Two copper blades grip a fixed tongue between them in a rotary switch. When they swing off it, something must keep them apart so that they find it again.
- Each blade has a straight bar, 3 to 11 mm from the turning axis, and two 7 mm wide arms at 45° to it. On each arm, 22.5 mm from the axis, a bead stands 0.5 mm inward.
- The tongue is 2.28 mm thick, bevelled to about 0.6 mm at its edges.
- A spring squeezes the pair about 8.5 mm from the axis. The blades need a line to rock on, nearer to the axis than that.
- The pair sits in a drum of radius 16 mm, in pockets that follow the blades.
- The piece lies against copper that carries 63 A.
- 180,000 a year, six in each switch.

Thickness is the size that matters. At 2.7 mm, the beads of a closed pair stand 2.7 - 2 x 0.5 = 1.7 mm apart. That is wider than the tongue's 0.6 mm edge, so they land on the bevel, and narrower than its 2.28 mm, so the spring presses them on.

In plan the spacer follows the blades, so the same pocket holds all three. Its inner edge, 3 mm from the axis, is the line on which the blades rock; the spring bears between there and the beads. The arms are cut short to stay inside the drum, and their ends are flat, 23 mm apart. One of them takes the gate, away from the faces that locate.

It is a plain plate of flame-retardant glass-filled polyamide from a two-plate mould, which suits 180,000 a year.

The model, in build123d:

```python
"""Blade spacer. It keeps an open pair of blades apart. They rock on its inner edge, and the spring bears midway between there and the beads."""

from build123d import *

DRAFT = 0.6
CONTACT_R = 22.5
BLADE_W = 7
BLADE_Y = (3, 11)
SPACER_T = 2.7
SPACER_L = 23
DRUM_R = 16
KEEP = Mode.INTERSECT


def rect(x0, x1, y0, y1):
    return [(x0, y0), (x1, y0), (x1, y1), (x0, y1)]


def mirrored(corners):
    """A whole outline from the corners of its right half."""
    return corners + [(-x, *rest) for x, *rest in corners[::-1]]


def radial(angle, r, offset, *radius):
    """A corner at r along the ray at this angle, offset to its left."""
    return (*tuple(Vector(r, offset).rotate(Axis.Z, angle))[:2], *radius)


def outline(corners):
    """A face from corners (x, y) or (x, y, radius)."""
    with BuildSketch() as sketch:
        Polygon([c[:2] for c in corners], align=None)
        for x, y, radius in (c for c in corners if len(c) == 3):
            fillet(sketch.vertices().sort_by_distance((x, y, 0))[0], radius)
    return sketch.face()


def pad(shape, z0, z1, mode=Mode.ADD, taper=DRAFT):
    """A pad or pocket from z0 that narrows toward z1 by its draft."""
    face = outline(shape) if isinstance(shape, list) else shape
    solid = Solid.extrude(Pos(Z=z0) * face, (0, 0, z1 - z0))
    walls = [f for f in solid.faces() if abs(f.normal_at().Z) < 0.5]
    add(solid.draft(walls, Plane((0, 0, z0), z_dir=(0, 0, z1 - z0)), taper) if taper else solid, mode=mode)


def blade_outline(play=0, reach=CONTACT_R, corner=3):
    w, low, high = BLADE_W / 2 + play, BLADE_Y[0] - play, BLADE_Y[1] + play
    return mirrored([(low + w * 2**0.5, low, 2), radial(45, reach + w, -w, corner), radial(45, reach + w, w, corner), (high - w * 2**0.5, high, 2)])


with BuildPart() as spacer:
    pad(blade_outline(0, 11.5, 1), 0, SPACER_T)
    pad(rect(-SPACER_L / 2, SPACER_L / 2, 0, DRUM_R), 0, SPACER_T, KEEP)  # flat ends, clear of the rotor, for the gate

result = spacer.part
```
